A servo's output spindle needs its lower bearing. Heights run from the flange seat in the aluminium deck, z 0.

- Spindle: 1.74 mm, hardened and ground, up to 169 rpm, greased.
- Deck: 2.6 mm H7 hole from z 0 down to −1.3; above it a recess 3.4 mm across, up to the deck's top at z 1.0. On one side the recess opens into the pocket of a passing wheel, whose floor is at z 0.4. A sensor's rotor may rise to z −1.3.
- A wheel on a parallel axis sweeps in to 1.24 mm from the spindle's axis, between z 0.5 and 0.95.
- A free gear on the spindle has a counterbore 2.45 mm across and 0.3 mm deep. It must be piloted before the spindle arrives, and rest with the counterbore's floor at z 1.45.
- Loads: up to about 100 N sideways at stall, and downward thrust when a horn is pressed on.
- Quantity: 5,000 a year.

Three jobs fall on one small turned piece: bearing, pilot and thrust stop. Phosphor bronze does all three against hardened steel.

The bore is 1.75 mm and 2.55 mm long, so 100 N gives about 22 MPa.

The neck is the tight spot. At 2.36 mm across it clears the passing wheel by 0.06 mm and still leaves 0.30 mm of wall. It enters the free gear's counterbore with 0.09 mm of play, enough to hold the gear near its place until the spindle comes. Its end face at z 1.45 carries the gear.

Thrust from the horn goes down the neck into a flange, 3.2 mm across and 0.4 mm thick, which ends flush with the floor of the wheel's pocket and so stays under the wheel.

The shank is 2.62 mm for a press fit and stops at z −1.1, short of the sensor. Pressing tightens the bore, so it is sized with a ball afterwards.

The part in build123d (millimetres):

```python
"""Bush. Carries the spindle; its neck pilots the third gear and takes the thrust of the horn. z = 0 under the flange."""

from collections import namedtuple
from build123d import *

UPPER_SEAM = 13.8
ROOT_ROUND = 0.3
FULL_ROUND = 0.5
Mesh = namedtuple("Mesh", "module pressure pinion wheel shift pinion_d wheel_d face backlash wheel_round", defaults=[ROOT_ROUND])
MESHES = [
    Mesh(0.12, 20, 9, 34, 0.62, 1.42, 4.2, 0.4, 0.03),  # motor pinion to first gear
    Mesh(0.12, 20, 10, 51, 0.55, 1.54, 6.22, 0.45, 0.025, FULL_ROUND),  # first gear to second
    Mesh(0.15, 25, 13, 44, 0.55, 2.38, 6.91, 0.7, 0.02),  # second gear to third
    Mesh(0.18, 25, 16, 32, 0.4, 3.38, 5.99, 1.3, 0.015),  # third gear to fourth
    Mesh(0.2, 25, 12, 30, 0.5, 2.96, 6.52, 3.0, 0.01),  # fourth gear to output
]
HUB_H = 0.1
WHEEL_GAP = 0.2
LEVELS = [UPPER_SEAM + sum(mesh.face + WHEEL_GAP for mesh in MESHES[1:k]) for k in range(1, len(MESHES))]
WHEEL_FOOT = [LEVELS[1], *LEVELS]
SPINDLE_BORE = 1.75
BUSH_D, BUSH_PRESS, BUSH_FLANGE_D, BUSH_FLANGE_H, BUSH_NECK_D = 2.6, 0.02, 3.2, 0.4, 2.36
BUSH_FOOT = 12.2
PILOT_DEPTH = 0.3
BUSH_TOP = WHEEL_FOOT[2] + PILOT_DEPTH
SECOND_FLOOR = WHEEL_FOOT[1] - HUB_H
BUSH_SEAT = SECOND_FLOOR - BUSH_FLANGE_H
LEAD_IN = 0.2
ON_FOOT = (Align.CENTER, Align.CENTER, Align.MIN)
ON_TOP = (Align.CENTER, Align.CENTER, Align.MAX)


def rim(part, z):
    """The outer edges of the largest flat face at height z."""
    faces = part.faces().filter_by(Plane.XY).filter_by_position(Axis.Z, z - 1e-4, z + 1e-4)
    return faces.sort_by(SortBy.AREA)[-1].outer_wire().edges()


with BuildPart() as bush:
    Cylinder((BUSH_D + BUSH_PRESS) / 2, BUSH_SEAT - BUSH_FOOT, align=ON_TOP)
    chamfer(rim(bush, BUSH_FOOT - BUSH_SEAT), LEAD_IN)
    Cylinder(BUSH_FLANGE_D / 2, BUSH_FLANGE_H, align=ON_FOOT)
    Cylinder(BUSH_NECK_D / 2, BUSH_TOP - BUSH_SEAT, align=ON_FOOT)
    with Locations((0, 0, BUSH_TOP - BUSH_SEAT)):
        Hole(SPINDLE_BORE / 2)

result = bush.part
```
